Both ends of an open GT2 belt meet under a printer's bed and have to be joined to it, so that either end holds the drive's 70 N. The belt is 6 mm wide with teeth at 2 mm pitch, 0.63 mm thick between its teeth and 1.38 mm over them. Two plates with faces 10 mm apart stand on either side of it, the belt midway, and have M3 holes 16 mm apart, 6 mm above the belt line. They are 38 mm long; the bed is 20.9 mm above the belt line, and the belt's return run passes at least 13 mm below it. The ends must be easy to take out for a new belt. Production is 100 a year.

The belt's own teeth should carry the load, so the clamp has a matching rack. Grooves that fine are too small for a 2 mm cutter, but they can be printed. The piece is solid PETG, printed with the slit open upward so that the ribs stand upright.

The slit is 0.85 mm wide, against 0.63 mm of belt between the teeth. Fourteen grooves, 1.1 mm wide, cross it at 2 mm pitch, about seven for each belt end, so each tooth takes some 10 N. The grooves are cut on both sides, and the belt goes in either way up.

The block is 10 mm thick and fills the gap between the plates. The slit is 8 mm deep, and its 2 mm floor puts the 6 mm belt exactly midway. The plate on the open side shuts it. Two M3 screws pass above the belt. With them out, the clamp slides from between the plates and the belt's ends come free.

The part in FreeCAD (millimetres):

```python
"""Y belt clamp, drawn as it is printed: x runs along the belt, y from the belt line up toward the bed, and z across the gap between the plates."""

import FreeCAD as App
import Part
from FreeCAD import Vector

SIDES = (-1, 1)
T = 6
M3_HOLE = 3.4
BELT_PITCH = 2
ANCHOR_X = 8
CLAMP_L, CLAMP_JAWS, CLAMP_SCREWS, CLAMP_SCREW_AT = 30, (4.5, 10.5), 16, 6
CLAMP_GAP, CLAMP_TOOTH = 0.85, (1.1, 0.7)  # for a GT2 belt: 0.63 thick between its teeth and 1.38 over them, with teeth 1.1 wide
Y_CLAMP_W = 2 * ANCHOR_X - T
Y_CLAMP_SLIT = 8


def holes(d, height, *places):
    return [Part.makeCylinder(d / 2, height, Vector(x, y, 0)) for x, y in places]


thickness = Y_CLAMP_W
slit = Y_CLAMP_SLIT

below, above = CLAMP_JAWS
width, depth = CLAMP_TOOTH

clamp = Part.makeBox(CLAMP_L, below + above, thickness, Vector(-CLAMP_L / 2, -below, 0))
clamp = clamp.makeFillet(1, [e for e in clamp.Edges if e.BoundBox.ZLength > thickness / 2])
clamp = clamp.cut(holes(M3_HOLE, thickness, *[(s * CLAMP_SCREWS / 2, CLAMP_SCREW_AT) for s in SIDES]))

belt = Part.makeBox(CLAMP_L, CLAMP_GAP, slit, Vector(-CLAMP_L / 2, -CLAMP_GAP / 2, thickness - slit))
count = CLAMP_L // BELT_PITCH - 1
tooth_h = CLAMP_GAP + 2 * depth
teeth = []
for i in range(count):
    x = (i - (count - 1) / 2) * BELT_PITCH
    teeth.append(Part.makeBox(width, tooth_h, slit, Vector(x - width / 2, -tooth_h / 2, thickness - slit)))
belt = belt.multiFuse(teeth).removeSplitter()

result = clamp.cut(belt).removeSplitter()
Part.show(result)
```
